This part joins a bag gripper's frame to a robot wrist, and stays on the robot when the frame comes off for washing. Measured from the robot face and its axis, it must suit three ISO 9409-1 patterns: four M5 screws and a 5 mm pin on a 31.5 mm circle, and four M6 screws and a 6 mm pin on circles of 40 and 50 mm, each pin midway between two screws.

The frame's flat plate, 4 mm thick, lies 14 mm below the face. It has four 5.5 mm holes on a 13 mm circle at 0, 90, 180 and 270°. On a 15 mm circle it has a 3.03 mm round hole at 45° and a slot of that width at 225°, for locating. Two of the frame's own bolts sit 22 mm from the axis, at 0 and 180°, and their heads stand 4.5 mm above the plate. The pull reaches 138 N, up to 160 mm off the axis. The shop needs 50 a year.

The load is small: 138 N at 160 mm is 22 N m. Fitting three hole patterns round one central seat is the harder task. I turn the part from aluminium 6061, which keeps weight off the wrist, then drill, ream and tap it and have it anodised.

A 63 x 4 mm disc takes the robot patterns. Started at the same angle, the 40 and 50 mm screw holes would run into each other, so I turn the patterns to 45, 22.5 and 0°. About 2 mm of metal is then left between the closest holes.

M5 heads on the 31.5 mm circle come within 11.5 mm of the axis. The neck is therefore 21 mm in diameter, which clears them by 1 mm, and 10 mm long to reach the plate. It has four M5 threads, and two bores 4.5 mm deep for pressed 3 mm dowels. An 8 mm dowel then stands out 3.5 mm, just less than the plate's thickness. Pin and dowel holes are 0.03 mm under size for the press fit.

Of the 10 mm between disc and plate, the frame's bolt heads leave 5.5 mm. The M5 cap heads on the 31.5 mm circle lie 6 mm to the side of these bolts and don't meet them, but heads on the larger circles come over them. M6 cap heads are 6 mm high and would keep the frame off the neck, so the 40 and 50 mm patterns must take low heads, DIN 7984, which are 4 mm high.

CAD program (FreeCAD, mm):

```python
"""Adapter. Disc and neck; z = 0 is the robot face."""

import math
import FreeCAD as App
import Part
from FreeCAD import Vector

DISC_D, DISC_T = 63, 4
NECK_D, NECK_H = 21, 10
ADAPTER_EDGE = 0.4
ROBOT_FACES = [(31.5, 5.5, 45, 5, 0), (40, 6.6, 22.5, 6, 67.5), (50, 6.6, 0, 6, 45)]
PIN_PRESS = 0.03
NECK_PCD = 13
DOWEL_D = 3
DOWEL_PCD = 15
DOWEL_DEEP = 4.5
DOWEL_ANGLE = 45
M5 = 5


def sin(degrees):
    return math.sin(math.radians(degrees))


def cos(degrees):
    return math.cos(math.radians(degrees))


def polar(r, angle):
    return r * cos(angle), r * sin(angle)


def square_of(pcd, first):
    return [polar(pcd / 2, first + 90 * k) for k in range(4)]


NECK_SCREWS = square_of(NECK_PCD, 0)
DOWELS = square_of(DOWEL_PCD, DOWEL_ANGLE)[::2]

disc = Part.makeCylinder(DISC_D / 2, DISC_T, Vector(0, 0, -DISC_T))
neck = Part.makeCylinder(NECK_D / 2, DISC_T + NECK_H, Vector(0, 0, -DISC_T - NECK_H))
adapter = disc.fuse(neck).removeSplitter()

rims = [e for e in adapter.Edges if isinstance(e.Curve, Part.Circle)]
outer = [e for e in rims if e.Curve.Radius > NECK_D / 2 + 1 or e.CenterOfMass.z < -DISC_T - 1]
adapter = adapter.makeChamfer(ADAPTER_EDGE, outer)

holes = []
for pcd, hole, first, pin, pin_angle in ROBOT_FACES:
    for x, y in square_of(pcd, first):
        holes.append(Part.makeCylinder(hole / 2, DISC_T, Vector(x, y, -DISC_T)))
    x, y = polar(pcd / 2, pin_angle)
    holes.append(Part.makeCylinder((pin - PIN_PRESS) / 2, DISC_T, Vector(x, y, -DISC_T)))
for x, y in NECK_SCREWS:
    holes.append(Part.makeCylinder(M5 / 2, DISC_T + NECK_H, Vector(x, y, -DISC_T - NECK_H)))
for x, y in DOWELS:
    holes.append(Part.makeCylinder((DOWEL_D - PIN_PRESS) / 2, DOWEL_DEEP, Vector(x, y, -DISC_T - NECK_H)))

result = adapter.cut(holes)
Part.show(result)
```
